A drone's folding arm is a round tube that swings sideways between two plates. This part catches it at the end of its swing and holds it there.

- Tube: 18 mm outside, its axis midway between plates 24 mm apart.
- The part's middle is 46 mm along the tube from the arm's pivot. Keep clear of the first 31 mm.
- The tube comes in from one side by hand, must stop on its axis, and must stay seated without rattling.
- Both plates have 3.2 mm holes for M3 screws, 14.5 mm behind the tube's axis and 5 mm each way from the part's middle.
- Room behind the axis: 26 mm.
- Rotor thrust lifts the tube with up to 245 N here, borne mostly at the part's outer end; 54.5 mm from the pivot it would be 206 N. The upper plate is there to take it.
- Outdoors in strong sun, folded daily.
- 1,200 a year.

Holding the tube by hand force and carrying 245 N are opposite demands, so I split them. A 12 mm wide jaw in the middle bends. A solid 3 mm shoulder at each end lies against the upper plate and passes the thrust to it. If the outer shoulder, 54.5 mm from the pivot, carries everything, it sees 206 N on about 3 × 3 mm, or 23 MPa.

Acetal slides and flexes well; for the sun it must be a UV-stabilised grade. The profile is milled from 20 mm plate, then 1 mm slits free the jaw.

The jaw's lip reaches 3 mm past the tube's crown and is drawn 0.12 mm into it, which stops rattle. Entering, the tube lifts the lip 0.64 mm, about 1.3% strain at the root. The space above the jaw grows from 0.4 to 1.1 mm to allow that. The closed round back is the stop. Two threaded holes run the full height and take screws from both plates.

The model, in FreeCAD:

```python
"""Arm clip. Two shoulders lie against the top plate and pass the thrust to it. Only the tapered jaw between them has the lip, and bends."""

import math
import FreeCAD as App
import Part
from FreeCAD import Vector

GAP = 24  # between the centre plates
FLOOR, CEILING = -GAP / 2, GAP / 2  # heights from the arms' axes: the plates' inner faces
TUBE_D = 18
CLIP_L = 20
CLIP_BACK = 18.5
CLIP_REACH = 6
CLIP_SCREW_Y, CLIP_PITCH = 14.5, 10
CLIP_ROOF = 2.5
JAW_W, JAW_SLIT, SHOULDER_REACH = 12, 1, 0.5  # the springy jaw, between two shoulders that bear the thrust
JAW_ROOT, JAW_LIP, JAW_PRELOAD, JAW_RELIEF, JAW_SLOT, JAW_LEAD = 11.5, 3, 0.12, (0.4, 1.1), 4.4, 0.6  # its relief is at root and tip


def clip_profile():
    """The tube comes in from -y, lifts the lip, and stops in the round seat. The lip is drawn into the tube by its preload."""
    r = TUBE_D / 2
    roof, lip = math.sqrt(r ** 2 - CLIP_ROOF ** 2), math.sqrt(r ** 2 - JAW_LIP ** 2) - JAW_PRELOAD
    slot, end = roof - JAW_SLOT, JAW_ROOT - JAW_SLOT / 2
    seat_end = math.sqrt(r ** 2 - slot ** 2)
    roof_mid = math.atan2(CLIP_ROOF, roof) / 2
    # the lip's arc leaves the top of the seat level
    lip_mid = math.atan2(r - lip, JAW_LIP)
    lip_r = JAW_LIP / math.sin(2 * lip_mid)

    outline = Part.makePolygon([Vector(0, y, z) for y, z in (
        (-JAW_LIP, lip), (-CLIP_REACH, r + JAW_LEAD), (-CLIP_REACH, CEILING), (CLIP_BACK, CEILING),
        (CLIP_BACK, FLOOR), (-CLIP_REACH, FLOOR), (-CLIP_REACH, -r - JAW_LEAD), (-JAW_LIP, -r), (0, -r))])
    inside = [
        Part.Arc(Vector(0, 0, -r), Vector(0, r, 0), Vector(0, seat_end, slot)),
        Part.LineSegment(Vector(0, seat_end, slot), Vector(0, end, slot)),
        Part.Arc(Vector(0, end, slot), Vector(0, JAW_ROOT, roof - JAW_SLOT / 2), Vector(0, end, roof)),
        Part.LineSegment(Vector(0, end, roof), Vector(0, CLIP_ROOF, roof)),
        Part.Arc(Vector(0, CLIP_ROOF, roof), Vector(0, r * math.sin(roof_mid), r * math.cos(roof_mid)), Vector(0, 0, r)),
        Part.Arc(Vector(0, 0, r), Vector(0, -lip_r * math.sin(lip_mid), r - lip_r * (1 - math.cos(lip_mid))),
                 Vector(0, -JAW_LIP, lip)),
    ]
    return Part.Face(Part.Wire(outline.Edges + [curve.toShape() for curve in inside]))


profile, side = clip_profile(), JAW_W / 2 + JAW_SLIT
clip = profile.translated(Vector(-CLIP_L / 2, 0, 0)).extrude(Vector(CLIP_L, 0, 0))

relief = Part.makePolygon([Vector(-side, y, z) for y, z in (
    (JAW_ROOT, CEILING - JAW_RELIEF[0]), (JAW_ROOT, CEILING), (-CLIP_REACH, CEILING),
    (-CLIP_REACH, CEILING - JAW_RELIEF[1]), (JAW_ROOT, CEILING - JAW_RELIEF[0]))])
clip = clip.cut(Part.Face(relief).extrude(Vector(2 * side, 0, 0)))

bottom, slit_end = CEILING - JAW_SLOT, JAW_ROOT - JAW_SLOT / 2
for s in (1, -1):
    x = s * (side - JAW_SLIT / 2)
    left, right = x - JAW_SLIT / 2, x + JAW_SLIT / 2
    sides = Part.makePolygon([Vector(left, slit_end, bottom), Vector(left, -slit_end, bottom),
                              Vector(right, -slit_end, bottom), Vector(right, slit_end, bottom)])
    root = Part.Arc(Vector(right, slit_end, bottom), Vector(x, slit_end + JAW_SLIT / 2, bottom), Vector(left, slit_end, bottom))
    slit = Part.Face(Part.Wire(sides.Edges + [root.toShape()])).extrude(Vector(0, 0, JAW_SLOT))
    clip = clip.cut(slit)
    clip = clip.cut(Part.makeBox(CLIP_L, CLIP_REACH, JAW_SLOT,
                                 Vector(s * (JAW_W + CLIP_L) / 2 - CLIP_L / 2, -SHOULDER_REACH - CLIP_REACH, bottom)))

for x in (-CLIP_PITCH / 2, CLIP_PITCH / 2):
    clip = clip.cut(Part.makeCylinder(3 / 2, GAP + 2, Vector(x, CLIP_SCREW_Y, FLOOR - 1)))  # M3 from both ends

result = clip.removeSplitter()
Part.show(result)
```
